- Top panel of a bench seat's cover: the surface that the user sits on.
- Heights count from the seat's underside.
- It lies on a foam cushion, 350 × 280 mm with 28 mm corners, from 13 mm (the board's top) up to 59 mm. The top rim is rounded to 9 mm, and the last 73 mm at one short end fall by 11 mm.
- A separate side strip wraps round outside it. The two are joined by a piped seam at 55 mm, which drops with the top at the falling end.
- The panel's lower edge must stay above the board.
- Sweat, rubbing clothes, wiping down.
- Needed: 20,000 a year.

Sweat and wiping rule out a bare woven cloth. PU leather on a cloth backing wipes clean, and it stretches enough to follow the cushion's rounded rim and falling end without darts as far down as the seam. It is 1 mm thick, in black.

The panel is stretched over the cushion's own shape and then trimmed, so the falling end needs no separate pattern piece.

It does not stop at the seam. A skirt carries on down the cushion's straight sides, inside the side strip, to 20 mm above the underside. That is 35 mm below the seam along the level part, enough to grip while stretching and sewing. It ends 7 mm above the board, so it adds no thickness at the board's edge.

At full depth the skirt could not lie smooth round the corners. At the level end, about 102 mm of flat leather would have to close up to 46 mm at each corner's lower edge, and it would bunch under the side strip. So the skirt is trimmed round all four corners to 10 mm below the seam. The edge of that margin is still about 17 mm too long at each level corner, so five notches run up it to 3 mm from the stitching. Each is about 5.4 mm wide at the edge in flat leather, and 2 mm once the margin has closed up, as the model shows it.

The part in FreeCAD (millimetres):

```python
"""Seat face."""

import math
import FreeCAD as App
import Part
from FreeCAD import Vector

PAD_H = 60
CORNER = 30
EDGE_R = 10
SKIN = 1
BOARD = 12
SKIRT_Z = 20
BOARD_Z = SKIN
LENGTH = 354
NEAR = 284
FALL = 75
FALL_R = 250
SEAM_Z = 55
SEAM_LAP = 10  # the skirt's depth below the seam round the corners
TRIM = 32  # from the pad's corner along each side, just past the bend
NOTCHES = 5  # at each corner
NOTCH_W = 2  # once the margin has closed up
NOTCH_FROM = 3  # below the stitching

UP = Vector(0, 0, 1)


def pad_top(inset):
    """What lies under the pad's top, which falls in an arc toward x = 0."""
    radius = FALL_R - inset
    base = PAD_H - FALL_R
    mid = radius * math.sqrt(0.5)
    start = Vector(FALL - radius, -NEAR, base)
    crest = Vector(FALL, -NEAR, base + radius)
    arc = Part.Arc(start, Vector(FALL - mid, -NEAR, base + mid), crest)
    rest = Part.makePolygon(
        [
            crest,
            Vector(FALL + LENGTH, -NEAR, base + radius),
            Vector(FALL + LENGTH, -NEAR, base),
            start,
        ]
    )
    profile = Part.Wire([arc.toShape()] + rest.Edges)
    return Part.Face(profile).extrude(Vector(0, 2 * NEAR, 0))


def pad_shape(inset, floor):
    side = inset + SKIN
    block = Part.makeBox(
        LENGTH - 2 * side,
        NEAR - 2 * side,
        PAD_H,
        Vector(side, side - NEAR / 2, floor),
    )
    uprights = [e for e in block.Edges if abs(e.tangentAt(e.FirstParameter).z) > 0.5]
    shape = block.makeFillet(CORNER - side, uprights).common(pad_top(inset))
    # the rim, without the line where the flat top meets the arc
    rim = [
        e
        for e in shape.Edges
        if e.BoundBox.ZMin > floor + SKIN
        and not (abs(e.CenterOfMass.x - FALL) < 0.01 and abs(e.CenterOfMass.y) < 0.01)
    ]
    return shape.makeFillet(EDGE_R - inset, rim)


def make_cushion():
    return pad_shape(SKIN, BOARD_Z + BOARD)


def under_seam(drop):
    """What lies at least this far below the seam, which falls with the pad's top."""
    return pad_top(0).translated(Vector(0, 0, SEAM_Z - drop - PAD_H))


def trim_corners(face):
    """Round each corner the skirt is trimmed to a margin below the seam, and the margin notched."""
    x, y, pitch = LENGTH / 2 - CORNER, NEAR / 2 - CORNER, 90 / NOTCHES
    for quarter, (dx, dy) in enumerate([(x, y), (-x, y), (-x, -y), (x, -y)]):
        # at the bend's centre, turned so that the pad's corner lies toward +x and +y
        bend = Vector(LENGTH / 2 + dx, dy, 0)
        turn = 90 * quarter
        trim = Part.makeBox(
            2 * TRIM, 2 * TRIM, PAD_H, Vector(CORNER - TRIM, CORNER - TRIM, 0)
        )
        trim = trim.rotated(Vector(0, 0, 0), UP, turn).translated(bend)
        notch = Part.makeBox(
            CORNER / 3, NOTCH_W, PAD_H, Vector(CORNER - CORNER / 6, -NOTCH_W / 2, 0)
        )
        face = face.cut(trim.common(under_seam(SEAM_LAP)))
        notches = [
            notch.rotated(Vector(0, 0, 0), UP, turn + pitch * (i + 0.5))
            .translated(bend)
            .common(under_seam(NOTCH_FROM))
            for i in range(NOTCHES)
        ]
        face = face.cut(Part.makeCompound(notches))
    return face.removeSplitter()


result = trim_corners(pad_shape(0, SKIRT_Z).cut(make_cushion()))
Part.show(result)
```
